A spraying drone needs a 10 L tank that one person lifts out, carries and drops back in. 2,000 a year.

Datum: centre of the frame's well, y forward, z from the two rails that carry the tank. The rails are 120 mm long, at x = ±90.

- The well below is 172 × 140 mm at its tightest, 132 mm down. Its front wall bows 2 mm forward, which makes 142 mm on the centre line.
- At that depth two sprung catches, 24 mm wide at y = −43, reach in to x = ±82.5.
- Outlet: a standard 38-400 neck pointing down, ending at z = −310. Its cap also clamps a moulded foot with a 37.8 mm hole.
- Filler: a cap for a 91 mm neck with 6 mm pitch, easy to reach from the nose.
- The battery's face is at y = −77, up to z = 43. A canopy fills the space ahead of y = 166, up to z = −6.

Full, it weighs about 110 N. Contents: pesticide and liquid fertiliser.

HDPE resists the chemicals. Rotational moulding suits a hollow body with a hollow handle: the handle fills with the rest, and the floor gets no pinch-off weld. Walls are 3 mm.

The well limits the lower part to 170 × 140 mm, too slim for 10 L. Above the rails the tank widens to about 220 mm and reaches forward over the canopy. The step between them is the shoulder that rests on the rails. Behind, it stops at y = −75, clear of the battery.

Grooves 3 mm deep take the catches, and their sloping sides let a pull on the handle cam them out. The handle arches 176 mm above the rails. Its opening is 100 mm long under the grip, from y = −50 to 50, because four fingers in a glove need about that; 68 mm would take only three. The front leg's outer face stands upright at y = 68. There it just clears the flutes in the shoulders, and leaves about 30 mm for fingers behind the filler cap.

The filler neck leans 20° toward the nose. Both necks are moulded long and faced open. A 37.4 mm collar at the outlet centres the foot. Capacity must be proved by filling.

CAD program (build123d, mm):

```python
"""Tank. x and y are the brief's; the rails, the brief's z = 0, lie at z = 432 here (TANK_SEAT)."""

import functools
import math
from build123d import *

GUIDE_FOOT = 300
CATCH_Y = -43
CATCH_GROOVE = (30, 7.5, 3)
TANK_WALL, TANK_ROUND, TANK_FLOOR, TANK_SEAT, STEM_HALF = 3, 10, 134, 432, 85
NECK_AT, NECK_TILT, NECK_D, NECK_PITCH, NECK_HEIGHT = (0, 147, 556), 20, 91, 6, 33
NECK_THREAD = (14, 2)
THREAD_HEIGHT = 1.5
FLUTE_AT, FLUTE_D = (76, 78, 548), 52
OUTLET_NECK, OUTLET_THREAD, OUTLET_PITCH, OUTLET_END = 35, 37.4, 25.4 / 6, 121.6  # bottle neck 38-400
CUT, KEEP = Mode.SUBTRACT, Mode.INTERSECT


def tan(degrees):
    return math.tan(math.radians(degrees))


def oblong(width, depth, x=0, y=0):
    return [(x - width / 2, y - depth / 2), (x + width / 2, y - depth / 2), (x + width / 2, y + depth / 2), (x - width / 2, y + depth / 2)]


def both_sides(half):
    """A counter-clockwise outline from its right half."""
    return [*half, *((-p[0], *p[1:]) for p in reversed(half) if p[0])]


def inset(points, by):
    """A counter-clockwise outline with each side moved inward."""
    moved = []
    for a, b, c in zip([points[-1], *points], points, [*points[1:], points[0]]):
        m, n = (Vector(p[1] - q[1], q[0] - p[0]).normalized() for p, q in ((a, b), (b, c)))
        shift = (m + n) * (by / (1 + m.dot(n)))
        moved.append((b[0] + shift.X, b[1] + shift.Y, *b[2:]))
    return moved


def sketch(points, radius=0):
    """A polygon with rounded corners; a third number is that corner's own radius."""
    face = Face(Wire.make_polygon([p[:2] for p in points]))
    for p in points:
        if r := p[2] if len(p) > 2 else radius:
            face = face.fillet_2d(r, [face.vertices().sort_by_distance((*p[:2], 0))[0]])
    return face


def slab(points, z0, z1, radius=0, on=Plane.XY, mode=Mode.ADD):
    extrude(on.offset(z0) * sketch(points, radius), z1 - z0, dir=on.z_dir, mode=mode)


def lofted(low, z0, high, z1, radius=0, on=Plane.XY, mode=Mode.ADD):
    loft([on.offset(z0) * sketch(low, radius), on.offset(z1) * sketch(high, radius)], ruled=True, mode=mode)


def drafted(points, z0, z1, draft=1, radius=0, on=Plane.XY, mode=Mode.ADD):
    """An extrusion that narrows from z0 to z1."""
    lofted(points, z0, inset(points, abs(z1 - z0) * tan(draft)), z1, radius, on, mode)


def posts(places, d, z0, z1, draft=0, on=Plane.XY, mode=Mode.ADD):
    """Round bosses or holes of diameter d at z0, which narrow toward z1."""
    height, way = abs(z1 - z0), on.z_dir * math.copysign(1, z1 - z0)
    feet = [Plane(on.from_local_coords((x, y, z0)), on.x_dir, way) for x, y in places]
    add([Solid.make_cone(d / 2, d / 2 - height * tan(draft), height, foot) if draft else Solid.make_cylinder(d / 2, height, foot) for foot in feet], mode=mode)


def holes(places, d, z0, z1, draft=0, on=Plane.XY):
    posts(places, d, z0, z1, draft, on, CUT)


CENTRE = [(0, 0)]
NECK = Pos(NECK_AT) * Rot(X=-NECK_TILT)


def tank_block(front, side, plan, skin):
    """What three views have in common, with all edges rounded, less a skin."""
    with BuildPart() as block:
        slab(inset(both_sides(front), TANK_ROUND), -300, 300, on=Plane.XZ)
        slab(inset(side, TANK_ROUND), -300, 300, on=Plane.YZ, mode=KEEP)
        slab(inset(both_sides(plan), TANK_ROUND), 0, 700, mode=KEEP)
        offset(amount=TANK_ROUND - skin, kind=Kind.ARC)
    return block.part


@functools.cache
def tank_form(skin=0, beyond=0):
    """beyond: how far both necks go on past their finished ends."""
    stem = tank_block([(26, TANK_FLOOR), (78, 140), (STEM_HALF, 168), (STEM_HALF, 470)],
                      [(-52, 110), (52, 110), (73, 175), (73, 480), (-73, 480), (-73, 175)], [(0, -70), (90, -68), (90, 68), (0, 70)], skin)
    head = tank_block([(0, TANK_SEAT - 88.5 * tan(1.2)), (116, TANK_SEAT + 27.5 * tan(1.2)), (76, 518), (46, 548), (0, 550)],
                      [(-80, 420), (135, 420), (208, 474), (208, 527), (118, 559), (-40, 559), (-80, 515)], [(0, -75), (120, -72), (120, 110), (50, 202), (0, 204)], skin)
    with BuildPart() as handle:
        slab(inset([(-72, 480), (68, 480), (68, 608, 16 - skin), (-70, 608, 16 - skin)], skin), -30, 30, on=Plane.YZ)  # further forward, the flutes would nick it
        slab(inset([(-50, 515), (50, 515), (50, 590, 8 + skin), (-50, 590, 8 + skin)], -skin), -30, 30, on=Plane.YZ, mode=CUT)  # room for four gloved fingers
        slab(inset(both_sides([(27, 470), (14, 620)]), skin), -100, 100, on=Plane.XZ, mode=KEEP)
        fillet([e for e in handle.edges() if abs(e.center().X) > 5 and e.bounding_box().max.Z > 560], 7 - skin)
    with BuildPart() as spout:
        posts(CENTRE, NECK_D - 2 * skin, -45, NECK_HEIGHT + beyond, on=Plane(NECK))
    with BuildPart() as form:
        add(head)
        for limb, blend in ((stem, 1.5), (handle.part, 2.5), (spout.part, 1.5)):
            add(limb)
            fillet(form.edges(Select.NEW), blend + skin)
        for side in (1, -1):  # a flute across each shoulder
            holes(CENTRE, FLUTE_D + 2 * skin, -60, 60, on=Plane((side * FLUTE_AT[0], *FLUTE_AT[1:]), (side, 0, 1), (side, 0, -1)))
        length, height, depth = CATCH_GROOVE
        for side in (1, -1):  # grooves for the well's catches
            drafted(inset(oblong(length, height, CATCH_Y, GUIDE_FOOT + 1.5), -skin * tan(27.5)), side * (STEM_HALF - depth - skin), side * (STEM_HALF + 1), -35, 2 + skin / 2, on=Plane.YZ, mode=CUT)
        posts(CENTRE, OUTLET_NECK - 2 * skin, OUTLET_END - beyond, TANK_FLOOR + 5)
        if skin:
            fillet(form.edges(Select.NEW), 2.5 + skin)
    return form.part


def thread_turns(section, turns, start=NECK_THREAD[0], pitch=NECK_PITCH, d=NECK_D):
    """Turns of a neck's thread about z, from its section in (radius, height)."""
    with BuildPart() as turn:
        with BuildLine() as line:
            Helix(pitch, pitch, d / 2)
        sweep(Plane.XZ * sketch(section), line.line, is_frenet=True)
    return [Pos(0, 0, start + pitch * k) * turn.part for k in turns]


def outlet_turns(turns, play=0):
    r, crest = OUTLET_NECK / 2 - 0.4, OUTLET_THREAD / 2 + play
    return thread_turns([(r, -1.25 - play), (crest, -0.4 - play), (crest, 0.4 + play), (r, 1.25 + play)], turns, OUTLET_END + 2.6, OUTLET_PITCH, OUTLET_NECK)


def threaded_tank(beyond=0):
    r, form, outlet = NECK_D / 2, tank_form(0, beyond), outlet_turns([0])
    beads = thread_turns([(r - 0.4, -1.6), (r + THREAD_HEIGHT, -0.9), (r + THREAD_HEIGHT, 0.9), (r - 0.4, 1.6)], range(NECK_THREAD[1]))
    with BuildPart() as tank:
        add([form, *outlet])
        posts(CENTRE, OUTLET_THREAD, TANK_FLOOR - 2, TANK_FLOOR + 1)  # this collar centres the base
        for bead in beads:
            add(NECK * bead)
    return tank.part


outside, inside = threaded_tank(), tank_form(TANK_WALL, 1)
with BuildPart() as tank:
    add(outside)
    add(inside, mode=CUT)

result = tank.part
```
